The cap carries the round blade of a hand-pressed cornea punch. A thumb pushes it down, and the fingers lift it off again. Heights are from its underside.

- Blade: a steel tube, 7.8 mm outside and 7.0 mm bore, 13.5 mm long, with a 0.1 mm chamfer at the top. Its edge must stand 8.2 mm below the underside, centred, and it must stay in when lifted.
- Guide pins: four plain steel pins, 1.6 mm thick and 18 mm long, on a 17 mm square. They stand 13.2 mm out below.
- Thumb force: up to 100 N on top.
- The surgeon must see the tissue, up to 18 mm across, around the blade from above.
- The punch may be 35 mm across at most.
- Wet hands, gas sterilising, humid storage.
- 30,000 a year.

Four arms run from a 10 mm hub to the pins, and low rails link them. The windows between show the tissue from 10 to almost 17 mm across.

It is moulded in PA6, which is tough and gives a little when parts are pressed in. The blade's seat is 7.7 mm, 0/-0.085, so the blade is 0.10 to 0.19 mm tight. Four 2 mm slots part the seat into jaws that spread and centre it.

The seat is 5.3 mm deep, which sets the edge 8.2 mm below. The slots stop at the shoulder, so it is an unbroken ring: 100 N on 5.8 mm² gives 17 MPa.

Pin holes are 1.55 mm, +0.025/-0.04, and 4.8 mm deep. Seat and pin holes are gauged after conditioning, because nylon grows with moisture. Pockets from below keep the arms from sinking.

The model, in CadQuery:

```python
"""Cap. The cap cored from below: a pocket in each arm, the blade's seat slit into four jaws, and the pin holes."""

from math import acos, asin, atan2, cos, degrees, hypot, radians, sin, tan
import cadquery as cq

CORNER_R, CORNER_ROUND = 14.3, 0.8
WAIST, HOLLOW_R = 10.1, 13  # from the axis to the middle of a hollow side, and its radius
WALL, DRAFT = 1.2, 0.6
ROOF, ROOT_ROUND = 1.5, 0.4  # over the cored hollows, and in their corners
PIN_PITCH = 17
BOSS_D = 3.6
CAP_H, CAP_ROUND = 7.3, 0.6
RAIL_H, RAIL_ROUND, RAIL_BLEND = 2.9, 0.7, 1.3
HUB_D, HUB_BLEND, SLOT_W = 10, 1.8, 2
OPENING_D, OPENING_ROUND, SHOULDER_D = 7.5, 0.3, 7.1
GAP_W, GAP_FLARE = 2.6, 19  # between two arms: its width if its sides ran on to the axis, and their angle
WINDOW_D, WINDOW_ROUND = 16.8, 1.5
DIMPLE_R, DIMPLE_DEPTH, DIMPLE_ANGLE, DIMPLE_Z = 1.8, 0.1, 218, 4
SEAT_D, SEAT_H, SEAT_LEAD = 7.7, 5.3, 0.3  # under the shoulder; its four jaws grip and centre the blade
POCKET_FROM, POCKET_TO, POCKET_ROUND = 5.8, 11.3, 0.5
PIN_HOLE_D, PIN_HOLE_H = 1.55, 4.8
SLOPE = tan(radians(DRAFT))


def polar(radius, angle, centre=(0, 0)):
    """The point at a radius and an angle from the centre."""
    return (centre[0] + radius * cos(radians(angle)), centre[1] + radius * sin(radians(angle)))


def toward(start, end, distance):
    """The point at a distance from the start, on the way to the end."""
    share = distance / hypot(end[0] - start[0], end[1] - start[1])
    return (start[0] + share * (end[0] - start[0]), start[1] + share * (end[1] - start[1]))


def angle_between(a, b, apart):
    """The angle at the axis between two points at radii a and b that lie so far apart."""
    return degrees(acos((a**2 + b**2 - apart**2) / (2 * a * b)))


def angle_beside(radius, inset):
    """The angle of the point at a radius that lies inset from the right side of the gap."""
    side = GAP_W / 2 * cos(radians(GAP_FLARE))
    return 90 - GAP_FLARE - degrees(asin((side - inset) / radius))


def smooth_arcs(chain, points):
    """Run on through the points in tangent arcs."""
    for point in points:
        chain = chain.tangentArcPoint(point, relative=False)
    return chain


# the round between the hub and the right side of the gap
BLEND_ANGLE = angle_beside(HUB_D / 2 + HUB_BLEND, HUB_BLEND)
BLEND_CENTRE = polar(HUB_D / 2 + HUB_BLEND, BLEND_ANGLE)


def outline():
    """Four blunt corners and four hollow sides for the fingers."""
    hollow = (WAIST + HOLLOW_R, 0)
    tip = angle_between(CORNER_R - CORNER_ROUND, WAIST + HOLLOW_R, HOLLOW_R + CORNER_ROUND)
    x, y = toward(hollow, polar(CORNER_R - CORNER_ROUND, tip), HOLLOW_R)
    end_r, end = hypot(x, y), degrees(atan2(y, x))
    chain = cq.Workplane("XY").moveTo(x, -y)
    for turn in (0, 90, 180, 270):
        chain = chain.threePointArc(polar(WAIST, turn), polar(end_r, turn + end))
        chain = smooth_arcs(
            chain,
            [
                polar(CORNER_R, turn + tip),
                polar(CORNER_R, turn + 90 - tip),
                polar(end_r, turn + 90 - end),
            ],
        )
    return chain.close()


def drafted(plan, height):
    """A prism on the plan that narrows upward by the mould's draft."""
    return plan.extrude(height, taper=DRAFT)


def gap_sides(x, y):
    """The two sides of a gap and the hub between them, from (-x, y) round to (x, y)."""
    hub_x, hub_y = polar(HUB_D / 2, BLEND_ANGLE)
    side_x, side_y = polar(HUB_BLEND, -GAP_FLARE, BLEND_CENTRE)
    chain = cq.Workplane("XY").moveTo(-x, y).lineTo(-side_x, side_y)
    return smooth_arcs(chain, [(-hub_x, hub_y), (hub_x, hub_y), (side_x, side_y)]).lineTo(x, y)


def gap():
    """The flared gap between two arms, from the hub outward along y."""
    wide = GAP_W / 2 + CORNER_R * tan(radians(GAP_FLARE))
    return gap_sides(wide, CORNER_R).close()


def window():
    """The part of the gap behind a rail, with its outer corners rounded."""
    centre_r = WINDOW_D / 2 - WINDOW_ROUND
    angle = angle_beside(centre_r, WINDOW_ROUND)
    x, y = polar(WINDOW_ROUND, -GAP_FLARE, polar(centre_r, angle))
    rim_x, rim_y = polar(WINDOW_D / 2, angle)
    return smooth_arcs(gap_sides(x, y), [(rim_x, rim_y), (-rim_x, rim_y), (-x, y)]).close()


def pocket_plan():
    """The hollow of the arm between x and y, clear of the arm's walls and the pin's boss."""
    blend_r = HUB_BLEND + WALL
    inner_r, outer_r = POCKET_FROM + POCKET_ROUND, POCKET_TO - POCKET_ROUND
    inner = BLEND_ANGLE - angle_between(HUB_D / 2 + HUB_BLEND, inner_r, blend_r + POCKET_ROUND)
    outer = angle_beside(outer_r, -WALL - POCKET_ROUND)
    pin = (PIN_PITCH / 2, PIN_PITCH / 2)
    boss = 45 + angle_between(outer_r, hypot(*pin), BOSS_D / 2 + POCKET_ROUND)
    upper = [  # from the hub outward to the boss
        polar(POCKET_FROM, inner),
        toward(BLEND_CENTRE, polar(inner_r, inner), blend_r),
        polar(blend_r, -GAP_FLARE, BLEND_CENTRE),
        polar(-POCKET_ROUND, -GAP_FLARE, polar(outer_r, outer)),
        polar(POCKET_TO, outer),
        polar(POCKET_TO, boss),
        toward(pin, polar(outer_r, boss), BOSS_D / 2),
    ]
    lower = [(y, x) for x, y in upper]
    chain = cq.Workplane("XY").moveTo(*lower[2]).lineTo(*lower[3])
    chain = smooth_arcs(chain, lower[4:] + upper[:2:-1]).lineTo(*upper[2])
    return smooth_arcs(chain, [upper[1], upper[0]] + lower[:3]).close()


def on_rail_outline(edge):
    """Whether the edge runs where a gap breaks out through a hollow side."""
    ends = (edge.startPoint(), edge.endPoint())
    return RAIL_H / 2 < edge.Center().z < CAP_H - CAP_ROUND and all(
        WAIST < hypot(p.x, p.y) < CORNER_R - CORNER_ROUND for p in ends
    )


def cap_form():
    """The cap's outside: hub, four arms, and four rails with a window behind each."""
    cutter = (  # its z runs down from the cap's top
        drafted(gap(), CAP_H - RAIL_H)
        .faces(">Z")
        .edges("not >Y")
        .fillet(RAIL_BLEND)
        .union(drafted(window(), CAP_H))
        .rotate((0, 0, 0), (0, 1, 0), 180)
        .translate((0, 0, CAP_H))
    )
    cap = drafted(outline(), CAP_H)
    for angle in (0, 90, 180, 270):
        cap = cap.cut(cutter.rotate((0, 0, 0), (0, 0, 1), angle))
    cap = cap.edges().filter(on_rail_outline).fillet(RAIL_ROUND)
    cap = cap.faces(">Z").edges().fillet(CAP_ROUND)

    opening = cq.Solid.makeCone(SHOULDER_D / 2, OPENING_D / 2, CAP_H - SEAT_H, cq.Vector(0, 0, SEAT_H))
    cap = (
        cap.cut(cq.Workplane(obj=opening))
        .edges(cq.selectors.NearestToPointSelector((0, 0, CAP_H)))
        .fillet(OPENING_ROUND)
    )
    dimple = (
        cq.Workplane("XY")
        .sphere(DIMPLE_R)
        .translate((CORNER_R - SLOPE * DIMPLE_Z + DIMPLE_R - DIMPLE_DEPTH, 0, DIMPLE_Z))
        .rotate((0, 0, 0), (0, 0, 1), DIMPLE_ANGLE)
    )
    return cap.cut(dimple)


pocket = drafted(pocket_plan(), CAP_H - ROOF).faces(">Z").edges().fillet(ROOT_ROUND)

cap = cap_form()
for angle in (0, 90, 180, 270):
    cap = cap.cut(pocket.rotate((0, 0, 0), (0, 0, 1), angle))

seat = cq.Workplane("XY").circle(SEAT_D / 2).extrude(SEAT_H)
lead = cq.Solid.makeCone(SEAT_D / 2 + SEAT_LEAD, SEAT_D / 2, SEAT_LEAD)
slots = (
    cq.Workplane("XY")
    .polarArray(HUB_D / 2 - WALL / 2, 0, 360, 4)
    .rect(2 * WALL, SLOT_W)
    .extrude(SEAT_H, taper=DRAFT)
)
pin_holes = (
    cq.Workplane("XY")
    .rarray(PIN_PITCH, PIN_PITCH, 2, 2)
    .circle(PIN_HOLE_D / 2)
    .extrude(PIN_HOLE_H)
)

result = cap.cut(seat).cut(cq.Workplane(obj=lead)).cut(slots).cut(pin_holes)
```
